Six long legs of a toy spider swing for show while hidden wheels carry it; this is the foremost long one, used left and right in mirror-image places. Heights are from the floor. It turns about an upright axis in two 3.2 mm seats, from 5.0 to 9.8 mm and from 17.9 to 20.2 mm, and points 24.5 degrees forward of straight out. A bar at 14.5 to 16.2 mm slides 1.3 mm each way along the body. Its crosswise slot, 2.6 mm wide, is centred 9.6 mm inboard of the axis and 4.4 mm behind it. The leg leaves through a window 5.6 mm wide and 9.8 to 14.7 mm high. Its tip should stand about 84 mm out and stay off the floor despite the seats' play. A held leg meets 2 N from the bar, and the toy gets dropped. Make 200,000 a year.

A thin leg this long will be bent and fallen upon, so I choose impact-grade PP, moulded. Axis, drive pin and all three segments lie in one upright plane. The mould parts there, and one piece serves both sides.

The slot's place puts the drive pin 10.6 mm behind the axis, in line with the leg. The pin is 2.4 mm thick and stands on a lever 3.8 mm high, so 2 N acting 1.35 mm above it gives only 2 MPa.

Trunnions of 3.0 mm span almost 15 mm. With 0.2 mm of play the tip droops 0.2 / 15 x 84 = 1.1 mm. It is therefore drawn 2.6 mm above the floor. Chamfers of 0.35 mm lead trunnions and pin into their seats.

The neck is 4 mm thick to swing within the window. Outside, the segments grow to 6.3 mm at flared knuckles, and shallow furrows make the fur.

CAD program (FreeCAD, mm):

```python
"""Second leg."""

import math

import FreeCAD as App
import Part
from FreeCAD import Vector

PLAY = 0.15
ROOT_Z = 12.1
FOOT_Z = 2.6  # a long leg droops 1.2 in its seats, and then clears the floor by 1.4
SECOND_LEG = [[(9.0, ROOT_Z, 4.6), (16.3, 13.8, 5.4), (22.6, 17.6, 5.6), (29.3, 23.7, 5.6), (35.9, 29.8, 5.8), (40.6, 33.0, 5.8), (44.5, 34.6, 6.3)],
              [(44.5, 34.6, 4.9), (52.1, 34.0, 5.0), (59.9, 32.5, 5.4), (67.5, 31.0, 5.9), (71.9, 29.8, 6.2), (75.3, 28.1, 6.1)],
              [(75.3, 28.1, 4.5), (78.1, 22.0, 4.7), (80.8, 14.2, 4.5), (82.8, 7.5, 4.1), (84.0, FOOT_Z, 3.3)]]
LEG_FURROWS, LEG_FURROW_DEEP, LEG_FURROW_LONG, RING_STEP = 16, 0.38, (5.0, 8.0), 1.6  # the fur: furrows round a leg, and the step between its sections
FURROW_FADE = 0.16  # toward the mould's parting the furrows fade at this rate, so that no ridge hooks in the steel
LEVER = 10.6
NECK_D = 4.0
HUB_D = 4.6
COLLAR_D = 3.4
TRUNNION_D = 3.0
DRIVE_PIN_D = 2.4
LEVER_END_D = 3.0
GATE_PAD_D = 2.6
SEAT_Z = 9.8
SEAT_DEEP = 4.8
UPPER_SEAT_Z = 20.2
LEAD_IN = 0.35
BAR_Z, BAR_THICK, PAW_BAR_THICK = 14.5, 1.7, 1.5
PAW_BAR_Z = BAR_Z + BAR_THICK + 0.05
PLATE_Z = PAW_BAR_Z + PAW_BAR_THICK + PLAY


def random_numbers(seed):
    """Repeatable numbers from 0 to 1, by the Mersenne Twister (MT19937)."""
    size, mask = 624, 0xFFFFFFFF
    number = hash(seed)
    key = [number & mask]
    if number >> 32:
        key.append(number >> 32)

    state = [19650218]
    for k in range(1, size):
        state.append((1812433253 * (state[-1] ^ (state[-1] >> 30)) + k) & mask)
    i = 1
    for step in range(2 * size - 1):
        before = state[i - 1] ^ (state[i - 1] >> 30)
        if step < size:
            j = step % len(key)
            state[i] = ((state[i] ^ (before * 1664525)) + key[j] + j) & mask
        else:
            state[i] = ((state[i] ^ (before * 1566083941)) - i) & mask
        i += 1
        if i == size:
            state[0] = state[-1]
            i = 1
    state[0] = 0x80000000

    while True:
        words = []
        for k in range(size):
            y = (state[k] & 0x80000000) | (state[(k + 1) % size] & 0x7FFFFFFF)
            state[k] = state[(k + 397) % size] ^ (y >> 1) ^ (0x9908B0DF if y & 1 else 0)
            y = state[k]
            y ^= y >> 11
            y ^= (y << 7) & 0x9D2C5680
            y ^= (y << 15) & 0xEFC60000
            y ^= y >> 18
            words.append(y)
        for a, b in zip(words[::2], words[1::2]):
            yield ((a >> 5) * 67108864 + (b >> 6)) / 9007199254740992


def peg(root, tip, d):
    """A round boss, d across."""
    way = tip - root
    return Part.makeCylinder(d / 2, way.Length, root, way)


def post(x, y, root, tip, d):
    return peg(Vector(x, y, root), Vector(x, y, tip), d)


def hull(a, r, b, s):
    """The face round two circles: radius r at a, and radius s at b."""
    along = (b - a).normalize()
    side = Vector(-along.y, along.x, 0)
    lean = (r - s) / (b - a).Length
    right = along * lean - side * math.sqrt(1 - lean ** 2)
    left = along * lean + side * math.sqrt(1 - lean ** 2)
    return Part.Face(Part.Wire([
        Part.LineSegment(a + right * r, b + right * s).toShape(),
        Part.Arc(b + right * s, b + along * s, b + left * s).toShape(),
        Part.LineSegment(b + left * s, a + left * r).toShape(),
        Part.Arc(a + left * r, a - along * r, a + right * r).toShape(),
    ]))


def furrowed_ring(centre, way, radius, depth, run, lanes):
    """A leg's section at run along it. Ridges and furrows take turns; each furrow comes and goes at its own pace, and fades near the mould's parting."""
    x_dir = way.cross(Vector(0, 1, 0)).normalize()
    y_dir = way.cross(x_dir).normalize()
    points = []
    for k, (pace, phase) in enumerate(lanes):
        turn, swell = math.tau * k / len(lanes), math.sin(pace * run + phase)
        deep = depth * min(1, FURROW_FADE * radius * abs(math.tan(turn)) / LEG_FURROW_DEEP)
        far = radius + deep * (0.2 + 0.15 * swell if k % 2 == 0 else -0.35 - 0.55 * swell)
        points.append(centre + x_dir * (far * math.cos(turn)) + y_dir * (far * math.sin(turn)))
    return Part.makePolygon(points + points[:1])


def tube(rows, square_to, noses, furrow_depth):
    """A round limb through rows of (x, z, thickness). Its end faces stand square to the path or to the ways given, and are rounded by noses."""
    path = Part.BSplineCurve()
    path.interpolate([Vector(*row) for row in rows])
    length = path.length()

    dice = random_numbers(rows[0][0])
    shortest, longest = LEG_FURROW_LONG
    lanes = []
    for _ in range(2 * LEG_FURROWS):
        pace = math.tau / (shortest + (longest - shortest) * next(dice))
        lanes.append((pace, math.tau * next(dice)))

    first, last = noses[0], length - noses[1]
    count, turns = round((last - first) / RING_STEP), [math.radians(degrees) for degrees in (25, 55, 90)]
    stations = ([(first * (1 - math.sin(t)), first * (1 - math.cos(t))) for t in turns[::-1] if first]
                + [(first + (last - first) * k / count, 0) for k in range(count + 1)]
                + [(last + noses[1] * math.sin(t), noses[1] * (1 - math.cos(t))) for t in turns])
    rings = []
    for run, narrower in stations:
        (x, z, thick), (dx, dz, _) = path.getD1(path.parameterAtDistance(run))
        way = Vector(dx, 0, dz).normalize()
        for end, near in zip(square_to, (1 - run / 9, 1 - (length - run) / 9)):
            if end is not None and near > 0:
                way = way + (end - way) * near ** 2
        radius, depth = thick / 2 - narrower, furrow_depth * max(0, min(1, (run - first) / 2, (last - run - 1) / 2))
        rings.append(furrowed_ring(Vector(x, 0, z), way, radius, depth, run, lanes))
    return Part.makeLoft(rings, True, False, False, 8)


def heading(p, q):
    return Vector(q[0] - p[0], 0, q[1] - p[1]).normalize()


def segments(leg):
    """A leg's segments. Each ends in a flared knuckle, from whose face the next one grows."""
    faces = [Vector(1, 0, 0), *((heading(*a[-2:]) + heading(*b[:2])).normalize() for a, b in zip(leg, leg[1:])), None]
    noses = [(a[-1][2] - b[0][2]) / 2 - 0.12 for a, b in zip(leg, leg[1:])] + [0.42 * leg[-1][-1][2]]
    return [tube(rows, faces[k:k + 2], (0.0 if k else 0.4, noses[k]), LEG_FURROW_DEEP) for k, rows in enumerate(leg)]


def leg_on(root, rows):
    return root.multiFuse(segments(rows)).removeSplitter()


def swinging_root(rows, pin):
    """Neck, hub, upright trunnions and drive pin of a long leg. The pin stands on a lever behind the hub."""
    centre = Vector(0, 0, ROOT_Z)
    lever_half = NECK_D / 2 - 0.1
    lever_z = ROOT_Z - lever_half
    trunnion_low, trunnion_top = SEAT_Z - SEAT_DEEP + 0.2, UPPER_SEAT_Z - PLAY
    pin_top = BAR_Z + BAR_THICK - 0.05

    root = peg(centre, Vector(rows[0][0][0] + 0.4, 0, ROOT_Z), NECK_D)
    for boss in (
        post(0, 0, SEAT_Z + 0.05, BAR_Z - 0.25, HUB_D),
        hull(Vector(pin, 0, lever_z), LEVER_END_D / 2, Vector(0, 0, lever_z), lever_half).extrude(Vector(0, 0, 2 * lever_half)),
        peg(centre, Vector(pin - LEVER_END_D / 2 - 0.05, 0, ROOT_Z), GATE_PAD_D),
        post(0, 0, ROOT_Z, PLATE_Z - 0.3, COLLAR_D),
        post(0, 0, trunnion_low, trunnion_top, TRUNNION_D),
        post(pin, 0, ROOT_Z, pin_top, DRIVE_PIN_D),
    ):
        root = root.fuse(boss).removeSplitter()

    rims = [e for e in root.Edges
            if isinstance(e.Curve, Part.Circle)
            and any(abs(e.CenterOfMass.z - z) < 0.001 for z in (trunnion_low, trunnion_top, pin_top))]
    return root.makeChamfer(LEAD_IN, rims)


def make_second_leg():
    return leg_on(swinging_root(SECOND_LEG, -LEVER), SECOND_LEG)


result = make_second_leg()
Part.show(result)
```
